A bag packer forms its film round an upright steel tube with a flared collar, and this bracket, 500 a year, holds the collar's back on a square tube of the frame. With x from the film line, y backward from the cabinet's front and z from that frame tube's top, in mm, the frame tube spans y 22 to 52 and has M5 threads at (±48, 37), while the collar's rounded back grows evenly from radius 30.9 with its rear at y 9.4 at z 0, to radius 45.5 at y 40.7 at z 60; a funnel leaves room up to z 65. The forming tube weighs about 2.5 kg, the film drags down on the collar's front lip at y −88 with up to 43 N, and on assembly the forming tube must shift 3 mm each way along y and tilt until it is true.

The bracket has to grip a flaring collar and still let it be trued. I fold a channel from 4 mm stainless steel 304. Its two flanges, 50 mm apart over their outsides, are laser-cut as saddles to the collar's section at their own heights, so the weld holds the collar at two levels and it can't rock.

The lower flange spreads to a foot 132 mm wide. Slots let its M5 bolts shift 3 mm each way, and four M5 jack screws at x ±59 tilt it. Their threads get five turns in 4 mm of sheet.

At the front jack screws the film gives 43 N × 116 mm = 5.0 N m, and the forming tube about 2 N m more. On a section of (132 − 2 × 5) × 4 mm, 325 mm³, that is about 22 N/mm².

The upright web is 70 mm wide. Gaps of 5 mm part its bend from the foot's ears, which stay flat.

The part in OpenSCAD (millimetres):

```openscad
// Former bracket. A channel whose two flanges are saddles for the collar's back
// Here z = 0 is at the forming tube's neck, 110 below the frame tube's top

$fn = 96;
eps = 0.01;

CLEAR_5 = 5.5;
WALL = 2;
CAB_TOP = 980;
TUBE = 30;
// Sections: z, half_w, front, back, radius
NECK_Z = 900;
THROAT = [990, 57, -107, -1, 26];
CREASE = [1105, 80, -95, 59, 54];
FORMER_SCREW_X = 48;
SADDLE_T = 4;
SADDLE_W = 70;
SADDLE_H = 50;
SADDLE_LIP = 26;
SADDLE_FOOT = [132, 46];
FORMER_SHIFT = 3;
JACK_X = 59;
JACK_Y = 9;
JACK_D = 5;
STAND_FRONT = 20;
STAND_BAR_Y = STAND_FRONT + WALL + TUBE / 2;
SIDES = [-1, 1];

foot = CAB_TOP + TUBE - NECK_Z;
rear = STAND_BAR_Y + TUBE / 2;
top = foot + SADDLE_H;

// Outline of the channel in y and z, moved inwards by inset; open ends face the front
module channel_outline(front, inset = 0) {
    bend = 2 * SADDLE_T;
    hull() {
        translate([front, foot + inset])
            square([1, SADDLE_H - 2 * inset]);
        for (z = [foot + bend, top - bend])
            translate([rear - bend, z])
                circle(bend - inset);
    }
}

// Section of a bent sheet: the inner radius is its thickness
module folded() {
    difference() {
        channel_outline(rear - SADDLE_LIP);
        channel_outline(rear - SADDLE_LIP - eps, SADDLE_T);
    }
}

module rounded_rectangle(w, h, radius) {
    offset(r = radius)
        square([w - 2 * radius, h - 2 * radius], center = true);
}

module foot_plate() {
    translate([0, STAND_FRONT])
        rounded_rectangle(SADDLE_FOOT[0], SADDLE_FOOT[1], 6);
    for (s = SIDES)
        translate([s * (SADDLE_FOOT[0] / 2 - 13), STAND_BAR_Y])
            rounded_rectangle(26, TUBE, 4);
}

module former_section(row) {
    radius = row[4];
    x = row[1] - radius;
    y = row[2] + radius;
    offset(r = radius, $fn = 360)
        polygon([[-x, y], [x, y], [0, row[3] - radius]]);
}

module collar(z) {
    share = (NECK_Z + z - THROAT[0]) / (CREASE[0] - THROAT[0]);
    former_section(THROAT + (CREASE - THROAT) * share);
}

// Holes that are drawn out along y, by travel each way
module slot(width, travel) {
    hull()
        for (s = SIDES)
            translate([0, s * travel])
                circle(d = width);
}

// Cuts through one flange, whose upper face is at z
module through_flange(z) {
    translate([0, 0, z - SADDLE_T - eps])
        linear_extrude(SADDLE_T + 2 * eps)
            children();
}

difference() {
    union() {
        rotate([90, 0, 90])
            linear_extrude(SADDLE_W, center = true)
                folded();
        translate([0, 0, foot])
            linear_extrude(SADDLE_T)
                foot_plate();
    }

    for (z = [foot + SADDLE_T, top])
        through_flange(z)
            collar(z);

    through_flange(foot + SADDLE_T)
        for (s = SIDES) {
            translate([s * FORMER_SCREW_X, STAND_BAR_Y])
                slot(CLEAR_5, FORMER_SHIFT);
            for (k = SIDES)
                translate([s * JACK_X, STAND_BAR_Y + k * JACK_Y])
                    circle(d = JACK_D);
        }
}
```
